This is the left wall of a 0.55 kg balancing bicycle robot's frame, with its inner face 10 mm from the centre plane. From the floor under the rear axle (x forward, z up, mm) it carries a flanged bearing, 10 across, at (0, 35). A gear motor sits inside at (68, 33.8): 7 mm boss, M3 holes 17 apart vertically, 1 mm of belt travel each way. M3 standoffs: (43.5, 35.5), (58.5, 54), (84, 47.5), (132, 98.5), (152, 116.5). Deck bars: M3 at (-11, 76) and (52.5, 76), 3 mm dowels 5.5 behind. Head-block tenons, 5.6 x 2.5, nose up 16.5 degrees: (144.6, 103.8), (141.8, 113.3). The deck rests at z = 79, with 4.4 x 2.4 slots at x = -12 and 51.5. Pulleys 13 mm across, on axle and motor, reach 29.2 from the centre plane and must not hit the floor in falls to the left. 600 a year.

The points to be joined lie in one plane, so a flat plate does it: 2 mm aluminium 5052, laser-cut, with no tooling. An arm runs from the axle to the motor, two struts leaning 18 degrees carry the deck, and a 17 mm wide neck climbs to the head. Tabs on the struts enter the deck's slots.

The bearing seat, the rear dowel's hole and the head slots need a closer fit than the laser gives, so they are finished on the mill in one set-up. The motor sits on a pad of 15 mm radius with slotted holes for belt tension.

For falls, two 10 mm wide tongues at x = 0 and 88 are bent outward. Their tips are 32 mm from the centre plane and 20.5 mm above the floor. Seen from the floor under the axle they lie 33 degrees up and the motor's pulley 43, so the tongues touch first. A relief slot beside the front tongue keeps the bend from tearing into the arm. A hard fall may still bend the tongues, which has to be tested.

The model, in CadQuery:

```python
"""Left plate, drawn flat: x forward, y up, from the floor under the rear axle. The outer face lies on z = 0 and the inner one on z = 2; the tongues point to -z. In the names below, Z is the height, as on the robot."""

import math
import cadquery as cq

WHEEL_R = 35
WHEELBASE = 166
RAKE = 16.5  # the steering axis leans back, and passes through the front axle
BELT_SPAN, BELT_SLOPE = 68, -1  # rear axle to motor axis
MOTOR_AT = (BELT_SPAN * math.cos(math.radians(BELT_SLOPE)), WHEEL_R + BELT_SPAN * math.sin(math.radians(BELT_SLOPE)))
M3_CLEAR = 3.4
DOWEL_SLIP = 3.02
DOWEL_CLEAR = 3.2
LEAD_IN = 0.3
SHEET = 2
SEAT_D = 9.99  # reamed, a light press for the outer ring
FRAME_GAP = 20
FRAME_OUT = FRAME_GAP / 2 + SHEET
FRAME_TOP = 79
EYE_R = 10
ARM_LOW, ARM_HIGH, ARM_BLEND_X = 29, 45, 15
STRUT_LEAN = 18
REAR_STRUT_X, REAR_STRUT_W = -12, 7.5  # at the top
MID_STRUT_X, MID_STRUT_W = 51.5, 9.5
NECK_FOOT, NECK_SLOPE, NECK_W = (90, 40), 47, 17
NECK_TOP, NECK_NOSE_X, NECK_TIP_Z = 121.5, 155.5, 115.5
VALLEY_Z, SADDLE_Z = 57, 63
MOTOR_PAD_R, WINDOW_X = 15, 55.5  # the left plate carries the motor
BELT_TAKE_UP = 2
STANDOFFS = [(43.5, 35.5), (58.5, 54), (84, 47.5), (132, 98.5), (152, 116.5)]
TAB_W = 4
TAB_H = 1.8
HEAD_SLOT_L, HEAD_SLOT_W, HEAD_SLOT_BACK = 5.6, 2.5, 1  # milled in one set-up with the bearing seat and the rear dowel's hole
BEARER_H = 6
DOWEL_BACK = 5.5
BEARER_Z = FRAME_TOP - BEARER_H / 2
BEARER_XS = [x + BEARER_H / 2 * math.tan(math.radians(STRUT_LEAN)) for x in (REAR_STRUT_X, MID_STRUT_X)]
DOWEL_XS, LUG_H, LUG_END = [x - DOWEL_BACK for x in BEARER_XS], 7, 3.5
SKID_XS, SKID_W, SKID_Z, SKID_Y, SKID_BEND_R, SKID_CORNER = (0, 88), 10, 20.5, 32, 2, 3  # in a fall to the left they meet the floor, and the pulleys do not
SKID_ROOT_Z = SKID_Z + SHEET + SKID_BEND_R
HEAD_LOW, HEAD_HIGH = 72, 82  # middles of the head block's two ledges
MOTOR_BOSS_D = 7
MOTOR_HOLES = 17


def polar(r, degrees):
    return r * math.cos(math.radians(degrees)), r * math.sin(math.radians(degrees))


def round_corners(plate, corners):
    """Rounds the upright edge nearest to each (x, y, radius)."""
    for x, y, r in corners:
        if r:
            plate = plate.edges("|Z").edges(cq.selectors.NearestToPointSelector((x, y, SHEET / 2))).fillet(r)
    return plate


def behind_steering_axis(height, back):
    (ux, uz), (bx, bz) = polar(height, 90 + RAKE), polar(back, 180 + RAKE)
    return WHEELBASE + ux + bx, WHEEL_R + uz + bz


def neck_x(z, above=0):
    """x of the neck's lower edge at height z, or of a line that far above it."""
    slope = math.radians(NECK_SLOPE)
    return NECK_FOOT[0] + (z - NECK_FOOT[1]) / math.tan(slope) - above / math.sin(slope)


def strut_x(top_x, z):
    return top_x + (FRAME_TOP - z) * math.tan(math.radians(STRUT_LEAN))


def strut_lug(top_x, dowel_x):
    """The corners of the lug behind a strut, from the top down."""
    low = FRAME_TOP - LUG_H
    return [(dowel_x - LUG_END, FRAME_TOP, 1), (dowel_x - LUG_END, low, 3), (strut_x(top_x, low), low, 1.5)]


HEAD_SLOTS = [behind_steering_axis(height, HEAD_SLOT_BACK) for height in (HEAD_LOW, HEAD_HIGH)]


def side_plate(belly, window):
    """What both side plates share: eye, arm, two struts and the neck, with their holes."""
    rear = [REAR_STRUT_X + s * REAR_STRUT_W / 2 for s in (-1, 1)]
    mid = [MID_STRUT_X + s * MID_STRUT_W / 2 for s in (-1, 1)]
    eye_x, eye_z = polar(EYE_R, -74)
    corners = [
        (eye_x, WHEEL_R + eye_z, 0), (ARM_BLEND_X, ARM_LOW, 10), *belly,
        (neck_x(NECK_TIP_Z), NECK_TIP_Z, 2.5), (NECK_NOSE_X, NECK_TOP, 3), (neck_x(NECK_TOP, NECK_W), NECK_TOP, 3),
        (neck_x(VALLEY_Z, NECK_W), VALLEY_Z, 6), (strut_x(mid[1], SADDLE_Z), SADDLE_Z, 3), (mid[1], FRAME_TOP, 0), *strut_lug(mid[0], DOWEL_XS[1]),
        *window, (strut_x(rear[1], ARM_HIGH), ARM_HIGH, 1.5), (rear[1], FRAME_TOP, 0), *strut_lug(rear[0], DOWEL_XS[0]), (strut_x(rear[0], WHEEL_R), WHEEL_R, 0)]
    plate = cq.Workplane("XY").polyline([c[:2] for c in corners]).close().extrude(SHEET)
    plate = round_corners(plate, corners)
    plate = plate.pushPoints([(0, WHEEL_R)]).circle(EYE_R).extrude(SHEET)
    plate = round_corners(plate, [(strut_x(rear[0], ARM_HIGH), ARM_HIGH, 2)])
    return (
        plate
        .pushPoints([(REAR_STRUT_X, FRAME_TOP), (MID_STRUT_X, FRAME_TOP)]).rect(TAB_W, 2 * TAB_H).extrude(SHEET)  # tabs for the deck
        .pushPoints([(0, WHEEL_R)]).circle(SEAT_D / 2).cutBlind(SHEET)
        .pushPoints(STANDOFFS + [(x, BEARER_Z) for x in BEARER_XS]).circle(M3_CLEAR / 2).cutBlind(SHEET)
        # the rear dowel and the head block set the plates to each other
        .pushPoints([(DOWEL_XS[0], BEARER_Z)]).circle(DOWEL_SLIP / 2).cutBlind(SHEET)
        .pushPoints([(DOWEL_XS[1], BEARER_Z)]).circle(DOWEL_CLEAR / 2).cutBlind(SHEET)
        .pushPoints(HEAD_SLOTS).slot2D(HEAD_SLOT_L, HEAD_SLOT_W, RAKE).cutBlind(SHEET)
    )


elbow = (strut_x(MID_STRUT_X - MID_STRUT_W / 2, VALLEY_Z - 3), VALLEY_Z - 3, 5)
rear, front = [[x + s * SKID_W / 2 for s in (-1, 1)] for x in SKID_XS]
front_skid = [(front[0], ARM_LOW, 0), (front[0], SKID_ROOT_Z, 0), (front[1], SKID_ROOT_Z, 0), (front[1], NECK_FOOT[1] + (front[1] - NECK_FOOT[0]) * math.tan(math.radians(NECK_SLOPE)), 10)]
tip = FRAME_OUT - SKID_Y

plate = (
    side_plate([(MOTOR_AT[0], ARM_LOW, 0), *front_skid], [elbow, (WINDOW_X, ARM_HIGH, 2.5)])
    .pushPoints([MOTOR_AT]).circle(MOTOR_PAD_R).extrude(SHEET)
    .pushPoints([(SKID_XS[0], (SKID_ROOT_Z + ARM_LOW) / 2)]).rect(SKID_W, ARM_LOW - SKID_ROOT_Z).extrude(SHEET)
    .pushPoints([(front[0] - SHEET / 2, ARM_LOW - 2)]).slot2D(5 + SHEET, SHEET, 90).cutBlind(SHEET)  # bend relief
)
plate = round_corners(plate, [(MOTOR_AT[0] - MOTOR_PAD_R, ARM_LOW, 3), *[(x, SKID_ROOT_Z + 2, 1) for x in rear]])

# the motor slides in these slots to tension the belt
plate = (
    plate
    .pushPoints([MOTOR_AT]).slot2D(BELT_TAKE_UP + MOTOR_BOSS_D + 0.4, MOTOR_BOSS_D + 0.4).cutBlind(SHEET)
    .pushPoints([(MOTOR_AT[0], MOTOR_AT[1] + s * MOTOR_HOLES / 2) for s in (-1, 1)])
    .slot2D(BELT_TAKE_UP + M3_CLEAR, M3_CLEAR).cutBlind(SHEET)
)
plate = plate.edges(cq.selectors.NearestToPointSelector((0, WHEEL_R, 0))).chamfer(LEAD_IN)

for x in SKID_XS:
    skid = (
        cq.Workplane("YZ", origin=(x, 0, 0))
        .moveTo(SKID_ROOT_Z + 0.2, 0)
        .lineTo(SKID_ROOT_Z + 0.2, SHEET)
        .lineTo(SKID_ROOT_Z, SHEET)
        .tangentArcPoint((SKID_Z, -SKID_BEND_R), relative=False)
        .lineTo(SKID_Z, tip)
        .lineTo(SKID_Z + SHEET, tip)
        .lineTo(SKID_Z + SHEET, -SKID_BEND_R)
        .tangentArcPoint((SKID_ROOT_Z, 0), relative=False)
        .close()
        .extrude(SKID_W / 2, both=True)
    )
    plate = plate.union(skid)

result = plate.edges("|Y").edges("<Z").fillet(SKID_CORNER)
```
